Along the outer half of a search drone's right leading edge, two thin formed skins only meet edge to edge, and need something inside to line them up, join them and hold the noses of the ribs. Taking the inboard end as datum, where a neighbouring strip stops, the piece may run 288.5 mm along the span to a tip rib, with 3 mm ribs at 110 and 200 mm; the edge sweeps back 30 degrees, and the skins, 0.95 mm thick, stand 8.6 mm above and 5.4 mm below the chord plane 9.5 mm behind the edge at the datum, and 7.1 and 4.3 mm at a point 9 mm behind it at the tip. It meets knocks from twigs and hands, and frost to -20 °C, in 50 aircraft a year.

The section shrinks steadily toward the tip, so no stock profile fits. Sintered PA12 follows the skins exactly and needs no mould for 50 pieces a year. It is also tough enough for knocks.

The strip is a channel that opens aft. Its two flanges give each skin a lap of about 8 mm to bond to, where otherwise only two 0.95 mm edges would touch. The surface lies 0.15 mm under the skins, which is the bond line. The front wall is 1.8 mm thick, where knocks land, and the flanges thin out to 0.9 mm to save weight.

At the two ribs the channel fills to a solid seat that reaches 5.6 mm further aft. A slot 3.15 mm wide takes each rib's nose between cheeks of about 3 mm, so the strip also sets the ribs upright and at their places while the adhesive cures. The seats lie a little deeper than the flanges, and so never lift the skin.

CAD program (CadQuery, mm):

```python
"""Right outer strip, mirrored from the left one.

The origin is on the aircraft's centre line, in the chord plane: x to the left, y aft, z up. The strip's inboard end is at x = -610.
"""

import math
import cadquery as cq

SIDES = (1, -1)  # upper, lower
PLY, GLUE = 3, 0.15  # ribs and bond line
SKIN = 0.95
INNER = SKIN + GLUE  # depth of whatever is bonded under the skin
STRIP_DEEP, STRIP_NOSE, STRIP_EDGE = (6.5, 9), 1.8, 0.9  # both skins lap on a strip inside the leading edge, deeper at the root
STRIP_UNDER, STRIP_BACK = INNER + 0.1, 0.4  # the outer wing's sharper nose sets it back
RIB_SEAT = 5
RIB_CHEEK = 3
STRIP_JOINT_X = 610
SEAM_X = 332
TIP_X = 918
LEAD_Y, TRAIL_Y = -170, 198
CHORD = TRAIL_Y - LEAD_Y
SWEEP = 30
EDGE = 1.2  # half of the trailing edge's thickness
OUTER_TRAIL = ((300, TRAIL_Y), (SEAM_X, TRAIL_Y), (420, 199), (500, 210), (600, 236), (700, 268), (TIP_X, 338), (950, 348))
AEROFOIL = ((0, 0, 0), (2, 9, 6), (6, 16, 9.5), (12, 22, 12), (20, 25, 13), (27, 25, 14),
            (40, 21, 15), (50, 16, 15), (62, 10, 14), (75, 4, 10), (87, 1.5, 5), (100, 0, 0))
RIB_X = (720, 810, 900)


def slopes(rows, column):
    rates = [(b[column] - a[column]) / (b[0] - a[0]) for a, b in zip(rows, rows[1:])]
    return [r[0] for r in rows], [rates[0], *(2 * p * q / (p + q) if p * q > 0 else 0 for p, q in zip(rates, rates[1:])), rates[-1]]


def curve(rows, at, column=1):
    """A fair curve through a column of a table, which never overshoots its rows."""
    places, rates = slopes(rows, column)
    k = min(max(sum(place <= at for place in places) - 1, 0), len(rows) - 2)
    step = places[k + 1] - places[k]
    t = min(max((at - places[k]) / step, 0), 1)
    return ((1 + 2 * t) * rows[k][column] + t * step * rates[k]) * (1 - t) ** 2 + ((3 - 2 * t) * rows[k + 1][column] + (t - 1) * step * rates[k + 1]) * t * t


ROUND_NOSED = tuple((math.sqrt(row[0] / 100), *row[1:]) for row in AEROFOIL)


def aerofoil(u, side, size=1.0):
    """Height of the section at the share u of its chord."""
    return size * curve(ROUND_NOSED, math.sqrt(u), 1 if side > 0 else 2) + EDGE * u


def edges_at(x):
    """Leading and trailing edge of the outer wing."""
    return LEAD_Y + (x - SEAM_X) * math.tan(math.radians(SWEEP)), curve(OUTER_TRAIL, x)


def height(x, y, side):
    """Distance of the upper or lower surface from the chord plane."""
    lead, trail = edges_at(x)
    u = min(max((y - lead) / (trail - lead), 0), 1)
    return aerofoil(u, side, (trail - lead) / CHORD)


def inside(x, y, side, depth=INNER):
    """The same for the surface that lies depth under the skin's outside."""
    lean_x, lean_y = (height(x + dx, y + dy, side) - height(x - dx, y - dy, side) for dx, dy in ((0.5, 0), (0, 0.5)))
    lean = max(math.hypot(lean_x, lean_y), 1e-9)
    turns = (math.atan(lean) * share for share in (0.9, 1, 1.1, 1.2, 1.35))
    return min(height(x - lean_x / lean * depth * math.sin(a), y - lean_y / lean * depth * math.sin(a), side) - depth * math.cos(a) for a in turns)


def strip_reach(x):
    """The strip's nose, its depth along y, and what the sweep stretches depths by."""
    lead, trail = edges_at(x)
    slant = 1 / math.cos(math.radians(SWEEP))
    return lead + (STRIP_UNDER + STRIP_BACK) * slant, slant * (STRIP_DEEP[0] + (STRIP_DEEP[1] - STRIP_DEEP[0]) * min((trail - lead) / CHORD, 1)), slant


def strip_section(x, seat=False):
    """A channel; or, just under its surface, the solid seat of a rib."""
    nose, deep, slant = strip_reach(x)
    depth = INNER
    if seat:
        nose, deep, depth = nose + 0.6, deep + RIB_SEAT, STRIP_UNDER + 0.4
    stations = [nose + deep * (k / 4) ** 1.7 for k in range(1, 5)]
    upper, lower = ([cq.Vector(x, y, side * inside(x, y, side, depth)) for y in stations] for side in SIDES)
    rim = [*upper[::-1], cq.Vector(x, nose, (upper[0].z + lower[0].z) / 5), *lower]
    outside = cq.Edge.makeSpline(rim, parameters=list(range(len(rim))))
    if seat:
        return cq.Wire.assembleEdges([outside, cq.Edge.makeLine(rim[-1], rim[0])])
    lip = cq.Vector(0, 0, STRIP_EDGE)
    hollow = [lower[-1] + lip, cq.Vector(x, nose + STRIP_NOSE * slant, (upper[0].z + lower[0].z) / 2), upper[-1] - lip]
    return cq.Wire.assembleEdges([
        outside,
        cq.Edge.makeLine(rim[-1], hollow[0]),
        cq.Edge.makeSpline(hollow, parameters=[0, 1, 2]),
        cq.Edge.makeLine(hollow[-1], rim[0]),
    ])


def rib_nose(x):
    return sum(strip_reach(x + PLY / 2)[:2]) + 0.3


def edge_strip(start, end):
    """Lines the leading edge: it lays the two skins level, gives each a lap to bond to, and has a slot for each rib's nose."""
    strip = cq.Workplane(obj=cq.Solid.makeLoft([strip_section(start + (end - start) * k / 6) for k in range(7)]))
    for x in RIB_X:
        if start < x < end:
            seat = cq.Solid.makeLoft([strip_section(x + way * (PLY / 2 + RIB_CHEEK), True) for way in (-1, 1)])
            slot = cq.Workplane(origin=(x, rib_nose(x) - 0.1, 0)).box(PLY + GLUE, 30, 40, centered=(True, False, True))
            strip = strip.union(cq.Workplane(obj=seat)).cut(slot)
    return strip


def make_left_outer_strip():
    return edge_strip(STRIP_JOINT_X, RIB_X[-1] - PLY / 2 - 0.1)


piece = make_left_outer_strip()

result = piece.mirror("YZ")
```
